A dead heater in our drying oven must be replaceable on site, so the left side panel has an opening at each of the three chambers. This part shuts one of them.

Take y from the front of the oven's body, behind the doors, and z from the chamber's middle. The opening runs from y = 60 to 640 and from z = -185 to 185. The panel round it is flat and has M4 threads at y = 84, 350 and 616, z = -197 and 197.

Two things limit the room on the panel's outside. The door's hinge leaves end at y = 42, and a row of screw heads begins at z = -236. Behind the opening are heater terminals at 220 V, so the part must be earthed and must come off only with a tool. It is an outer surface in view, below 55 °C in a 25 °C room. We need 450 yearly.

The opening is flat and so is the panel round it, so a flat blank is enough: 1.52 mm DC01, laser-cut and powder-coated, with no folds and no tooling.

It measures 604 x 418 mm. Above and below it laps the panel by 24 mm, which puts the screws in the middle of the lap. In front and behind it laps by 12 mm. The front edge is then at y = 48, 6 mm clear of the hinge leaves, so a heater can be changed with the door still hung. The lower edge, at z = -209, stays well above the panel's screw heads.

Six 4.5 mm holes take M4 screws, which need a key. The screws also earth the cover, and for that their seats are masked from the powder coat. The corners are rounded to 6 mm, because the sheet is handled at each heater change.

CAD program (CadQuery, mm):

```python
"""Heater cover."""

import cadquery as cq

SKIN = 1.52
CLEAR = {3: 3.4, 4: 4.5, 5: 5.5, 6: 6.6, 8: 9, 16: 17.5, 18: 18.5}
HATCH_Y, HATCH_Z, HATCH_R, HATCH_LAP, HATCH_SCREW_Y = (60, 640), 185, 6, 12, (84, 350, 616)  # ways to the heaters in the left side
HATCH_SCREWS = [(y, side * (HATCH_Z + HATCH_LAP)) for y in HATCH_SCREW_Y for side in (-1, 1)]

result = (
    cq.Workplane("YZ")
    .moveTo(sum(HATCH_Y) / 2, 0)
    .rect(HATCH_Y[1] - HATCH_Y[0] + 2 * HATCH_LAP, 2 * (HATCH_Z + 2 * HATCH_LAP))
    .extrude(-SKIN)
    .edges("|X")
    .fillet(HATCH_R)
    .pushPoints(HATCH_SCREWS)
    .hole(CLEAR[4])
)
```
